Design the upper half of a robot vacuum's fan housing, 200,000 a year. Zero is the underside of the 1.5 mm floor plate it stands on; angles are from the outlet's direction. A lip on the plate fits 0.15 mm inside a scroll of quarter arcs, radii 27.6, 30.4, 33.2 and 36, centred on a 2.8 mm square, and a duct from 16 to 37.4 mm right of the axis, flared 25° on the near side beyond 78. The duct ends 110 mm from a point at 24 mm/70°. Tapping screws of 2.6 mm stand at 38.8 mm/155°, 41/213°, 34.2/-5° and 88.8/-28.6°. The open impeller, 52 mm across, reaches 12.5 at 12,000 rpm. A foam ring, 23.6 to 30 across, seals the inlet to a bin at 19.6 and is 2.1 thick when squeezed. From 18 mm forward of the axis, toward 70°, and up to 72 mm to either side, the bin comes down to 15.8 within 36 mm of the axis, and beyond that to 5.9 below zero. A circuit board lies at 17.0, 23 to 57 mm behind the axis (toward 250°), and needs support at 35 mm against a 3 N push. Fingers must not reach the blades.

An open impeller relies on the hood as its upper wall, so the gap matters most. The ceiling is at 13.3, 0.8 mm above the blades. With a 1.5 mm roof the top comes to 14.8, which leaves 1 mm under the bin.

The inlet rises higher, as a cone up to 17.5, where the foam sits; squeezed to 2.1, it meets the bin at 19.6. Its 24 mm opening has a guard moulded in: seven curved vanes, 1.1 mm thick, round a 6 mm hub. About 330 mm² stays open, so air passes at 1.6 l/s / 330 mm² = 5 m/s if the fan moves that much. The hub is also where the plastic enters the mould, so the scroll fills evenly outward; the outlet's end, over 100 mm away, fills last.

Two small pads rise from the roof to 17.0, 14 mm apart, and pass a push on the board down through the scroll's wall. Four ears 1.5 mm thick take the screws. ABS is stiff enough at these loads, and the part draws along the fan's axis, with the core shutting off the outlet.

The model, in build123d:

```python
"""Volute hood.

The origin is the brief's zero, on the fan's axis. Angles here are from +x, and the outlet points to 20°,
so the brief's angles are 20° less; +y is its 70°. BUTTON_Y, FAN_Y, FAN_Z and BOARD_Z are places in the robot.
"""

import functools
import math
from build123d import *

THIN = 1.5
DRAFT, CORE_DRAFT = 1, 0.6
LEAD = 0.3  # lead-in of bores and spigots
BOSS_D = 5.6
CLEAR_D = 2.9
BUTTON_Y = -57
FAN_Y, FAN_Z, OUTLET_ANGLE = -24, 24, 20
SCROLL_R, SCROLL_STEP, THROAT, VOLUTE_H = 30.4, 2.8, 16, 13.3
OUTLET_R, FLARE_AT, FLARE_ANGLE = 110, 78, 25
INLET_D, INLET_Z, GUARD_VANES = 24, 17.5, 7
FAN_LUGS = ((38.8, 175), (41, 233), (34.2, 15), (88.8, -8.6))  # distance and direction from the fan's axis
BOARD_Z = 41
CUT, KEEP = Mode.SUBTRACT, Mode.INTERSECT


def polar(r, angle, about=(0, 0)):
    return (about[0] + r * math.cos(math.radians(angle)), about[1] + r * math.sin(math.radians(angle)))


def lean(height, draft=DRAFT):
    return abs(height) * math.tan(math.radians(draft))


FAN_SCREWS = [polar(*lug) for lug in FAN_LUGS]


def figure(points, rounds=None):
    """A closed outline; rounds gives the radius at some of its corners."""
    if sum(a[0] * b[1] - a[1] * b[0] for a, b in zip(points, [*points[1:], points[0]])) < 0:
        corners = points[::-1]
    else:
        corners = points
    with BuildSketch() as s:
        Polygon(*corners, align=None)
        for radius in set((rounds or {}).values()):
            spots = [points[k] for k, r in rounds.items() if r == radius]
            fillet([v for v in s.vertices() if any(math.dist((v.X, v.Y), spot) < 1e-4 for spot in spots)], radius)
    return s.sketch


def ear(at, toward, d=BOSS_D + 0.6):
    """A round-ended screw lug, from the screw to a point in the wall."""
    way = math.degrees(math.atan2(toward[1] - at[1], toward[0] - at[0]))
    left, right = polar(d / 2, way + 90, at), polar(d / 2, way - 90, at)
    with BuildSketch() as s:
        with BuildLine():
            ThreePointArc(left, polar(d / 2, way + 180, at), right)
            Polyline(right, polar(d / 2, way - 90, toward), polar(d / 2, way + 90, toward), left)
        make_face()
    return s.sketch


def volute_outline(grow=0):
    """A four-centre spiral that opens anticlockwise into the flared outlet."""
    h = SCROLL_STEP / 2
    centres = ((h, h), (-h, h), (-h, -h), (h, -h))
    radii = [SCROLL_R + (k - 1) * SCROLL_STEP + grow for k in range(4)]
    tongue = -math.degrees(math.asin((THROAT - grow + h) / radii[0]))
    spans = ((tongue, 0), (0, 90), (90, 180), (180, 270))
    outer, inner, far = -h - radii[3], grow - THROAT, OUTLET_R + 15
    knee = FLARE_AT - lean(grow, FLARE_ANGLE / 2)
    with BuildSketch() as s:
        with BuildLine():
            for c, r, (a, b) in zip(centres, radii, spans):
                ThreePointArc(polar(r, a, c), polar(r, (a + b) / 2, c), polar(r, b, c))
            Polyline((h, outer), (far, outer), (far, inner + lean(far - knee, FLARE_ANGLE)), (knee, inner), polar(radii[0], tongue, centres[0]))
        make_face()
    return s.sketch.rotate(Axis.Z, OUTLET_ANGLE)


def prism(outline, z0, z1, draft=DRAFT, mode=Mode.ADD):
    """Extrudes an outline from z0 to z1; its draft narrows it toward z1."""
    faces = [f if f.normal_at().Z > 0 else -f for f in outline.faces()]
    body = extrude(faces, abs(z1 - z0), taper=draft, mode=Mode.PRIVATE)
    add((body if z1 > z0 else body.mirror(Plane.XY)).moved(Pos(0, 0, z0)), mode=mode)


def turned(points, rounds=None, mode=Mode.ADD):
    """Revolves a (radius, height) profile about z."""
    add(revolve(Plane.XZ * figure(points, rounds), Axis.Z, mode=Mode.PRIVATE), mode=mode)


def post(d, z0, z1, draft=CORE_DRAFT, lead=0, mode=Mode.ADD):
    """A round boss that is d across at its free end, z1."""
    way = math.copysign(lead, z1 - z0)
    end = [(d / 2 + lean(lead, draft), z1 - way), (d / 2 - lead, z1)] if lead else [(d / 2, z1)]
    turned([(0, z0), (d / 2 + lean(z1 - z0, draft), z0), *end, (0, z1)], mode=mode)


def bore(d, z0, z1, lead=LEAD, draft=0):
    """A pin hole with a lead-in at its mouth, z0; with draft it narrows from there."""
    way = math.copysign(lead, z1 - z0)
    turned([(0, z0), (d / 2 + lead, z0), (d / 2, z0 + way), (d / 2 - lean(z1 - z0 - way, draft), z1), (0, z1)], mode=CUT)


def fan_ears(z0, z1):
    for x, y in FAN_SCREWS:
        way = math.degrees(math.atan2(-y, -x)) if x < FLARE_AT else OUTLET_ANGLE + 90
        prism(ear((x, y), polar(4.6, way, (x, y))), z0, z1, 0)


def trim_outlet(top):
    with Locations((0, -FAN_Y)):
        post(2 * OUTLET_R, -3, top, DRAFT, mode=KEEP)


@functools.cache
def make_volute_hood():
    top, r = VOLUTE_H + THIN, INLET_D / 2
    with BuildPart() as p:
        prism(volute_outline(THIN), THIN, top)
        fan_ears(THIN, 2 * THIN)
        prism(volute_outline(0), THIN, VOLUTE_H, mode=CUT)
        trim_outlet(INLET_Z)
        # Inlet, with its spiral guard
        turned([(0, top), (r + 5.4, top), (r + 3.4, INLET_Z), (0, INLET_Z)])
        turned([(0, VOLUTE_H), (r + 3.6, VOLUTE_H), (r + 2, INLET_Z - THIN), (0, INLET_Z - THIN)], mode=CUT)
        with BuildSketch(Plane.XY.offset(INLET_Z - THIN)):
            Circle(r)
            Circle(3, mode=CUT)
            with PolarLocations(0, GUARD_VANES):
                add(vane(2.4, r + 0.5, 75, 1.1, 2.2), mode=CUT)
        extrude(amount=THIN, mode=CUT)
        with Locations(*FAN_SCREWS):
            bore(CLEAR_D, 2 * THIN, THIN)
        # Pads under the circuit board, which take a push on it into the volute's wall
        with GridLocations(14, 0, 2, 1), Locations((0, BUTTON_Y - 2 - FAN_Y)):
            post(2.2, top, BOARD_Z - FAN_Z, DRAFT)
    return p.part


def vane(r0, r1, sweep, thickness, bow):
    """A curved blade that trails clockwise from r0 out to r1."""
    with BuildSketch() as s:
        with BuildLine(mode=Mode.PRIVATE) as line:
            SagittaArc(polar(r0, 0), polar(r1, -sweep), bow)
        SlotArc(line.edge(), thickness)
    return s.sketch


result = make_volute_hood()
```
